The central deck of an eight-rotor hovering craft closes the space over an air cushion and locates the ducts. Coordinates run from its centre.

- It lies on four rails centred at ±252 mm, in a recess 506.3 mm square and 1 mm deep, and on upright webs, 1.5 mm thick, under both axes.
- Eight duct rings, 132.9 mm outside with 1 mm walls, pass through at (±176, ±69) and (±69, ±176).
- Each ring has three slots, 5.3 mm wide and 1.2 mm high, at 60, 180 and 300 degrees from its side's outward direction. They must fix the ring's height and angle.
- On each of the four half-axes, tabs 18 x 4 mm pass down at 130 and 230 mm.
- Wires of 0.8 mm come up 210 mm out, 5 mm either side of each half-axis.
- Cushion pressure is at most about 8 Pa.

One is needed, as light as possible.

At 8 Pa the sheet hardly needs strength; it must be light, closed and accurate. I use 1 mm foam, laser-cut in one piece 506 mm square, so that one cut sets every duct and tab position and the sheet can square the frame under it. It also lies flush in its recess.

The eight openings are 133 mm across. Three tongues in each, 5 mm wide, reach 1 mm inward into the ring's wall. They hold the ring at its height and stop it turning, with no extra brackets.

The tab slots are 18.2 x 4.2 mm. Their 0.2 mm of play is small because the tabs place the rotors over the ducts. Wire holes are 3 mm, so a lead can turn up through them without chafing. Between paired openings 5 mm of foam is left, which relies on the web below.

The part in CadQuery (millimetres):

```python
"""Panel."""

import math
import cadquery as cq

SIDES = (0, 90, 180, 270)
ENDS = (-1, 1)
SNUG = 0.2  # play of a tab, which sets the propellers' tip gap
GRID = 502  # between the rails
RAIL_W = 2
OUTER_L = GRID + 2 * RAIL_W
PANEL = OUTER_L  # it lies on the upright webs and in the rails' recess
PANEL_T = 1
ROTOR_X, ROTOR_Y = 176, 69
OPENING = 133
COLLAR_T = 1
TONGUE_W, TONGUE_ANGLES = 5, (60, 180, 300)  # tongues of the panel set a collar's height and clock it
LEAD_HOLE_D, LEAD_HOLE_X, LEAD_HOLE_Y = 3, 210, 5
SPAR_T = 4
TAB_L, TAB_XS = 18, (130, 230)  # the tabs pass through the panel and are glued to the web below


def turned(x, y, angle):
    c, s = math.cos(math.radians(angle)), math.sin(math.radians(angle))
    return round(x * c - y * s, 6), round(x * s + y * c, 6)


def polar(centre, radius, angle):
    x, y = centre
    return cq.Location((x, y, 0), (0, 0, 1), angle) * cq.Location((radius, 0, 0))


ROTORS = [(side, end) for side in SIDES for end in ENDS]
ROTOR_CENTRES = [turned(ROTOR_X, end * ROTOR_Y, side) for side, end in ROTORS]
LEAD_HOLES = [turned(LEAD_HOLE_X, end * LEAD_HOLE_Y, side) for side, end in ROTORS]
TONGUES = [
    polar(centre, OPENING / 2, side + angle)
    for (side, end), centre in zip(ROTORS, ROTOR_CENTRES)
    for angle in TONGUE_ANGLES
]
TABS = [polar((0, 0), x, side) for side in SIDES for x in TAB_XS]

profile = (
    cq.Sketch()
    .rect(PANEL, PANEL)
    .push(ROTOR_CENTRES)
    .circle(OPENING / 2, mode="s")
    .reset()
    .push(TONGUES)
    .rect(2 * COLLAR_T, TONGUE_W)
    .reset()
    .push(TABS)
    .rect(TAB_L + SNUG, SPAR_T + SNUG, mode="s")
    .reset()
    .push(LEAD_HOLES)
    .circle(LEAD_HOLE_D / 2, mode="s")
    .reset()
    .clean()
)

result = cq.Workplane("XY").placeSketch(profile).extrude(PANEL_T)
```
